- Job: cover the bare sheet edges of a motor's stator and give the motor a smooth outside.
- It stands on the front bell's rim, which is the datum. That rim and the rear bell's are 56.4 mm across.
- Inside it is a steel sheet stack, 54.65 mm across and 17.5 mm high, give or take 0.25. Retaining compound fills the space between them.
- The two bells must clamp the stack, never this part.
- It is slid on from the rear, over the stack, with the compound already applied.
- No working load; the case reaches 110 °C in dry indoor air.
- 10,000 a year.

The length matters most. The lowest stack is 17.25 mm high, so I make the shell 17.0 mm. It then stops 0.25 to 0.75 mm short of the rear bell, and the clamp force always goes through the stack.

The outside matches the bells at 56.4 mm. The bore is 54.8 mm to H9, which leaves 0.15 mm on the diameter for the compound. The wall is therefore 0.8 mm.

Mild steel grows with heat much as the stack does, so the bond is hardly strained at 110 °C; aluminium would grow about twice as much. I turn the shell from tube, which wastes little and gives a true bore and square ends, and paint it outside against rust. A 0.3 mm chamfer inside the front end leads it over the stack and keeps the edge from scraping off the compound.

The part in build123d (millimetres):

```python
"""Stator shell."""

from build123d import *

BODY_D = 56.4
LEAD_IN = 0.3
SHEET_T = 0.5
STATOR_SHEETS = 35
STACK_SCATTER = 0.25  # of its height, either way: the die gauges the strip and adds or drops a sheet
SHELL_BORE_D = 54.8
SEAM = 2 * STACK_SCATTER  # the shell stops short of the rear bell, so that the screws clamp even the lowest stack
STACK_L = STATOR_SHEETS * SHEET_T
SHELL_L = STACK_L - SEAM


def rounded(points, plane=Plane.XY):
    """A polygon from (x, y) and (x, y, corner radius)."""
    with BuildSketch(plane) as sketch:
        Polygon(*[p[:2] for p in points], align=None)
        for x, y, radius in (p for p in points if len(p) == 3):
            fillet(sketch.vertices().sort_by_distance((x, y, 0))[0], radius)
    return sketch.sketch


def section(points):
    """Half section through the axis, from (radius, height) and (radius, height, corner radius)."""
    return rounded(points, Plane.XZ)


bore, outer = SHELL_BORE_D / 2, BODY_D / 2
with BuildPart() as shell:
    revolve(section([(bore + LEAD_IN, 0), (outer, 0), (outer, SHELL_L), (bore, SHELL_L), (bore, LEAD_IN)]), Axis.Z)

result = shell.part
```
